Two copies of this part, the second turned over about the X axis, form a hinged ring that wedges two KF50 vacuum flanges together: rims 75 mm across, backs at 15°, 9.8 mm over the backs when seated, 9.5 mm for thin pairs, 11.4 mm when loose, hubs up to 57 mm. Measured from the pipe's axis, with the split at Y = 0, a 4 mm hinge rivet stands at X = 44 and another at X = -52.5, Y = 9, both gripping 20 mm; the second holds a bolt's eye, 5.3 mm thick and 15.3 mm across, in one copy, while in the other the M6 bolt passes at X = -52.5 and its wing nut, with an 11.5 mm boss and wings that flare to 30 mm across at 23.5 mm above the seat, bears at Y = 17. The nut pulls with 1.67 kN, indoors at up to 150 °C, and 100,000 parts a year must come from one new tool.

One tool for 100,000 parts a year points to die casting, in aluminium A380. The die parts in the middle plane, and one slide forms the groove, the fork slot and the knuckle gap.

The groove has 15° flanks, 9.8 mm apart at the rim. Its root at 79 mm and lips at 60 mm clear rim and hub. The flanks bear over 100° and ramp back by 1.1 mm each beyond that, so the ends do not catch a loose pair, which is 1.6 mm wider. The fork's face stops 2 mm short of the split, which leaves take-up for thin pairs.

Two knuckles, about 4.6 mm thick, are offset so that the turned copy meshes with them. The slot narrows from 7.3 to 6.5 mm for the slide's draft and still passes the M6 thread. Its root curves round the eye.

The 4.2 mm holes are drilled, because draft would use up the rivets' play. A 12 x 12 mm land without draft seats the nut square.

The model, in CadQuery:

```python
"""Clamp half."""

import cadquery as cq
from math import asin, cos, degrees, hypot, radians, sin, tan

FLANGE_R = 37.5
GROOVE_W = 9.8  # at the flanges' rim
FLANK = 15
ROOT_R = 39.5
BORE_R = 30
ROOT_FILLET = 2  # ends outside the flanges' rim
LIP_FILLET = 0.8
RELIEF = 1.1  # the flanks stand back toward both ends of the arc
BEARING_ARC = 100
RAMP = 5  # slope from the relief up to the bearing flank
RUN_OUT = 3  # the groove leaves the arc on a tangent, for the slide's draft
RING_R = 45.5  # leaves a back 6 thick behind the groove
WIDTH = 20
DRAFT = 1.5
CORNER = 1  # of the outline
EDGE = 0.6  # round the side faces
FORK_GAP = 4  # between the forks, with the ring round: take-up for thin flanges
FORK_TIP = 60
FORK_BACK = 17
FORK_BLEND = 5  # into the ring
BOLT_X, BOLT_Y = -52.5, 9
SLOT_W = 6.5  # at the fork's back
SLOT_MOUTH, SLOT_KNEE = cq.Vector(-42, FORK_GAP / 2), cq.Vector(-43.5, 11.5)  # the slot's root passes the bolt's eye
SLOT_STOP = cq.Vector(-47.5, 15.5)  # and stops the shank before the wings reach the ring
SLOT_FILLET = 0.8
OVERRUN = 15  # of the slots, past the casting
SEAT_L, SEAT_W = 12, 12  # land without draft for the nut
HINGE_X = 44
KNUCKLE_R = 5.2
KNUCKLE_T = WIDTH / 4
KNUCKLE_CORNER = 3
KNUCKLE_PLAY = 0.25
KNUCKLE_BLEND = 20  # angle at which the knuckles' backs run into the ring
HINGE_END = 8  # angle at which the ring ends beside the knuckles
LIP_REACH, LIP_CUT = 2.5, 3  # one lip passes the centre line, and its corner is cut off
HOLE_D, LEAD_IN_D = 4.2, 4.7  # countersunk on the side where the rivets enter
STEP_R, STEP_ARC, STEP_DEPTH = 41.5, 132, 0.4  # the outer rim stands back from the side faces
PANEL_R, PANEL_ARC, PANEL_DEPTH = 32.5, 64, 0.2
EJECTOR_AT, EJECTOR_D, EJECTOR_DEPTH = (-39, 12), 4.5, 0.15
SEAM_R = 0.3  # bead across the fork's face, at the slot's root
GATE_W, GATE_T = 12, 1.8  # land at the crown where the gate is trimmed
EYE_R = 5  # of the bolt's eye, on its centre line; also rounds the slot's root


def polar(r, angle):
    return cq.Vector(r * cos(radians(angle)), r * sin(radians(angle)))


def radial_plane(angle):
    """The plane through the pipe's axis at an angle: x outward, y along the axis."""
    return cq.Plane(origin=(0, 0, 0), xDir=polar(1, angle), normal=polar(1, angle - 90))


def polygon(*points):
    return cq.Sketch().polygon([*points, points[0]])


def rounded(plan, r, *corners):
    """The sketch with its given corners filleted."""
    for corner in corners:
        at = cq.Vector(corner).toTuple()
        plan = plan.reset().vertices(cq.NearestToPointSelector(at)).fillet(r)
    return plan.reset()


def nearest_edge(body, point):
    vertex = cq.Vertex.makeVertex(*point)
    return body.newObject([min(body.edges().vals(), key=lambda e: e.distance(vertex))])


def flank_z(r):
    """Half the groove's width at radius r."""
    return GROOVE_W / 2 + (FLANGE_R - r) * tan(radians(FLANK))


def end_relief():
    """The wider groove at one end of the arc, with its ramps up to the bearing flanks."""
    lip, root = [(r, -flank_z(r) - RELIEF) for r in (BORE_R, ROOT_R + 1)]
    ramp = cq.Plane(
        cq.Location((0, 0, 0), (0, 0, 1), 90 - BEARING_ARC / 2)
        * cq.Location((FLANGE_R, 0, -GROOVE_W / 2))
        * cq.Location((0, 0, 0), (0, 1, 0), -FLANK)
        * cq.Location((0, 0, 0), (1, 0, 0), RAMP)
    )
    section = polygon(
        (BORE_R - 1, -WIDTH / 2), (BORE_R - 0.2, -WIDTH / 2), lip, root, (ROOT_R + 1, 0), (BORE_R - 1, 0)
    )
    section = rounded(section, LIP_FILLET, lip)
    start = cq.Workplane(radial_plane(RUN_OUT)).placeSketch(section)
    run_out = cq.Workplane(radial_plane(RUN_OUT)).placeSketch(section).extrude(2 * KNUCKLE_R)
    relief = (
        start.revolve(90 - BEARING_ARC / 2, (0, 0, 0), (0, 1, 0))
        .union(run_out)
        .intersect(cq.Workplane(ramp).rect(4 * RING_R, 4 * RING_R).extrude(2 * WIDTH))
    )
    return relief.union(relief.mirror("XY"))


def groove_plan(r=ROOT_R, run=3 * KNUCKLE_R):
    """The root's arc and its two straight run-outs."""
    right, left = polar(r, RUN_OUT), polar(r, 180 - RUN_OUT)
    right_end, left_end = right - polar(run, 90 + RUN_OUT), left + polar(run, 270 - RUN_OUT)
    return (
        cq.Workplane("XY")
        .moveTo(right.x, right.y)
        .threePointArc((0, r), left)
        .lineTo(left_end.x, left_end.y)
        .lineTo(right_end.x, right_end.y)
        .close()
    )


def groove():
    """The room that the two flanges take."""
    mouth, back = flank_z(BORE_R), flank_z(RING_R)
    section = polygon(
        (BORE_R - 3, -WIDTH / 2), (BORE_R, -WIDTH / 2), (BORE_R, -mouth), (RING_R, -back),
        (RING_R, back), (BORE_R, mouth), (BORE_R, WIDTH / 2), (BORE_R - 3, WIDTH / 2),
    )
    section = rounded(section, LIP_FILLET, (BORE_R, -mouth), (BORE_R, mouth))
    relief = end_relief()
    room = (
        cq.Workplane("XZ")
        .placeSketch(section)
        .revolve(180, (0, 0, 0), (0, 1, 0))
        .union(relief)
        .union(relief.rotate((0, 0, 0), (0, 1, 0), 180))
        .intersect(groove_plan().extrude(WIDTH, both=True))
    )

    def at_root(edge):
        middle = edge.positionAt(0.5)
        return hypot(middle.x, middle.y) > ROOT_R - 0.1 and abs(middle.z) > 1

    return room.edges().filter(at_root).fillet(ROOT_FILLET)


def blade(width, at):
    """A slab about the XY plane, width thick at y = at, that thickens toward the groove's mouth."""
    side = [(y, width / 2 + (at - y) * tan(radians(DRAFT))) for y in (-BORE_R, BORE_R)]
    return (
        cq.Workplane("YZ")
        .polyline([(y, -z) for y, z in side] + side[::-1])
        .close()
        .extrude(2 * RING_R, both=True)
    )


def fork_slot():
    """The room between the prongs."""
    front, back = SLOT_MOUTH - polar(OVERRUN, 90 + RUN_OUT), SLOT_STOP + polar(OVERRUN / 3, 90 + RUN_OUT)
    plan = polygon(
        front, SLOT_MOUTH, SLOT_KNEE, SLOT_STOP, back,
        (-FORK_TIP - OVERRUN, back.y), (-FORK_TIP - OVERRUN - 2, front.y),
    )
    plan = rounded(plan, EYE_R, SLOT_KNEE)
    plan = rounded(plan, CORNER, SLOT_STOP)
    plan = rounded(plan, EYE_R, SLOT_MOUTH)
    return (
        cq.Workplane("XY")
        .placeSketch(plan)
        .extrude(WIDTH / 2, both=True)
        .intersect(blade(SLOT_W, FORK_BACK))
        .edges("not |Z")
        .filter(lambda e: e.Center().x > SLOT_STOP.x - 1)
        .fillet(SLOT_FILLET)
    )


def ring_end(lean):
    """What lies beyond the ring's end beside the knuckles; lean is the way that the ring's back leaves that end."""
    corner = polar(RING_R, HINGE_END)
    back, far = corner + polar(OVERRUN, 90 + lean), HINGE_X + KNUCKLE_R + OVERRUN
    plan = polygon(
        corner, corner - polar(RING_R / 2, DRAFT), (RING_R / 2, -OVERRUN), (far + 2, -OVERRUN), (far, back.y), back
    )
    return rounded(plan, CORNER, corner)


def knuckle_gap():
    """The room between the knuckles, where the other half's inner knuckle turns."""
    slab = blade(KNUCKLE_T + KNUCKLE_PLAY, polar(RING_R, HINGE_END).y).translate((0, 0, KNUCKLE_T / 2))
    return cq.Workplane("XY").placeSketch(ring_end(-DRAFT)).extrude(WIDTH / 2, both=True).intersect(slab)


def half_casting():
    """About the pipe's axis: the arc on +Y, the knuckles on +X, the fork on -X."""
    fork_root = polar(RING_R, 180 - degrees(asin(FORK_BACK / RING_R)))
    fork_lip = polar(BORE_R, 180 - degrees(asin(FORK_GAP / 2 / BORE_R)))
    knuckle_root = polar(RING_R, KNUCKLE_BLEND)
    outline = (
        cq.Workplane("XY")
        .moveTo(BORE_R, 0)
        .lineTo(BORE_R, -LIP_REACH)
        .lineTo(BORE_R + LIP_CUT, -KNUCKLE_R)
        .lineTo(HINGE_X, -KNUCKLE_R)
        .threePointArc(cq.Vector(HINGE_X, 0) + polar(KNUCKLE_R, -45), (HINGE_X + KNUCKLE_R, 0))
        .tangentArcPoint(knuckle_root, relative=False)
        .threePointArc((0, RING_R), fork_root)
        .lineTo(-FORK_TIP, FORK_BACK)
        .lineTo(-FORK_TIP, FORK_GAP / 2)
        .lineTo(fork_lip.x, fork_lip.y)
        .threePointArc((0, BORE_R), (BORE_R, 0))
        .close()
    )
    plan = rounded(
        cq.Sketch().face(outline.val()), CORNER,
        (BORE_R, -LIP_REACH), (BORE_R + LIP_CUT, -KNUCKLE_R), knuckle_root,
        (-FORK_TIP, FORK_BACK), (-FORK_TIP, FORK_GAP / 2), fork_lip,
    )
    plan = rounded(plan, FORK_BLEND, fork_root)
    seam_plane = cq.Plane(
        origin=SLOT_MOUTH + cq.Vector(2 * SEAM_R, SEAM_R / 2),
        xDir=(1, 0, 0),
        normal=(0, sin(radians(DRAFT)), cos(radians(DRAFT))),
    )
    half = (
        cq.Workplane("XY")
        .placeSketch(plan)
        .extrude(WIDTH / 2, taper=DRAFT)
        .faces(">Z")
        .edges()
        .fillet(EDGE)
        .union(cq.Workplane(seam_plane).circle(SEAM_R).extrude(WIDTH / 2 - EDGE))
    )
    half = (
        half.union(half.mirror("XY"))
        .union(cq.Workplane("XY", origin=(0, RING_R - 1, 0)).box(GATE_W, 2, GATE_T))
        .cut(groove())
    )

    # Knuckles and fork
    beside = (
        cq.Workplane("XY", origin=(0, 0, -WIDTH / 2))
        .placeSketch(ring_end(HINGE_END))
        .extrude(KNUCKLE_T + KNUCKLE_PLAY, taper=DRAFT)
    )
    half = half.cut(knuckle_gap()).cut(beside)
    half = nearest_edge(half, (ROOT_R, -KNUCKLE_R, -KNUCKLE_T / 2)).fillet(KNUCKLE_CORNER)
    half = nearest_edge(half, (HINGE_X + KNUCKLE_R, -KNUCKLE_R, -KNUCKLE_T)).fillet(EDGE)
    half = half.union(
        cq.Workplane("XY", origin=(BOLT_X, FORK_BACK - 1, 0)).box(SEAT_L, 2, SEAT_W)
    ).cut(fork_slot())

    # Each side has a stepped rim and a sunk panel; one has an ejector pad
    step = (
        cq.Workplane(radial_plane(90 - STEP_ARC / 2))
        .polyline([
            (STEP_R - STEP_DEPTH, WIDTH / 2 + STEP_DEPTH), (STEP_R + STEP_DEPTH, WIDTH / 2 - STEP_DEPTH),
            (RING_R + 1, WIDTH / 2 - STEP_DEPTH), (RING_R + 1, WIDTH / 2 + STEP_DEPTH),
        ])
        .close()
        .revolve(STEP_ARC, (0, 0, 0), (0, 1, 0))
    )
    panel = (
        cq.Workplane(radial_plane(90 - PANEL_ARC / 2))
        .moveTo((PANEL_R + RING_R) / 2, WIDTH / 2)
        .rect(RING_R - PANEL_R, 2 * PANEL_DEPTH)
        .revolve(PANEL_ARC, (0, 0, 0), (0, 1, 0))
    )
    ejector = (
        cq.Workplane("XY", origin=(*EJECTOR_AT, -WIDTH / 2))
        .circle(EJECTOR_D / 2)
        .extrude(EJECTOR_DEPTH, both=True)
    )
    return half.cut(step).cut(step.mirror("XY")).cut(panel).cut(panel.mirror("XY")).cut(ejector)


result = (
    cq.Workplane("XY", origin=(0, 0, WIDTH / 2))
    .add(half_casting())
    .pushPoints([(HINGE_X, 0), (BOLT_X, BOLT_Y)])
    .cskHole(HOLE_D, LEAD_IN_D, 90)
)
```
